This plate is the top of a welded stand on which a 27 kg robot arm is bolted. The datum is the swivel axis, with the robot's front at 0°.

- Robot foot: four M10 bolts on a 160 mm square, from above, and two 6 mm locating pins on a 208 mm circle, at −55 and 125°.
- Legs: four 50 mm square tubes on a 322 mm square, welded underneath all round.
- The robot can put about 350 N m of overturning moment and 140 N m of twist into the plate.
- An arm that is changed must return to the same place.
- Fitters can't reach beneath the plate once the stand is closed.
- Hosed down daily; at most 400 mm square.
- 1,200 a year.

With no access from below, nuts are out, so the bolts thread into the plate itself. At 12 mm thick it gives M10 threads 1.2 diameters of depth.

The overturning moment is worst along a diagonal, where it pulls one bolt with 350 / 0.226 = 1.5 kN. The leg beyond that bolt holds 350 / 0.455 = 0.77 kN and bends the plate with 0.77 kN × 115 mm = 88 N m, only about 12 MPa over the width there. Thread depth therefore settles the thickness, and the plate is stiff as a result.

A size of 380 mm square leaves a 4 mm ledge outside the legs for the weld. The corners are rounded to 6 mm.

Two reamed 6 mm holes hold the locating pins tightly, so a replacement arm returns to its place without leaning on bolt clearance.

The outline is cut by laser from 304, and threads and fits are made in a jig. The stand is pickled and then passivated after welding, because the heat spoils the steel's rust protection and leaves a tinted skin that passivating alone doesn't remove.

The model, in CadQuery:

```python
"""Pedestal top."""

import cadquery as cq

FOOT_HOLES = 160
FOOT_HOLE = 10
FOOT_PIN = 6
FOOT_PIN_WAY = -55
FOOT_PINS = 208
STAND = 380
STAND_R = 6
STAND_TOP_T = 12

result = (
    cq.Workplane("XY")
    .rect(STAND, STAND)
    .extrude(STAND_TOP_T)
    .edges("|Z")
    .fillet(STAND_R)
    # robot bolts
    .copyWorkplane(cq.Workplane("XY", origin=(0, 0, STAND_TOP_T)))
    .rarray(FOOT_HOLES, FOOT_HOLES, 2, 2)
    .hole(FOOT_HOLE)
    # locating pins
    .copyWorkplane(cq.Workplane("XY", origin=(0, 0, STAND_TOP_T)))
    .polarArray(FOOT_PINS / 2, FOOT_PIN_WAY, 360, 2)
    .hole(FOOT_PIN)
)
```
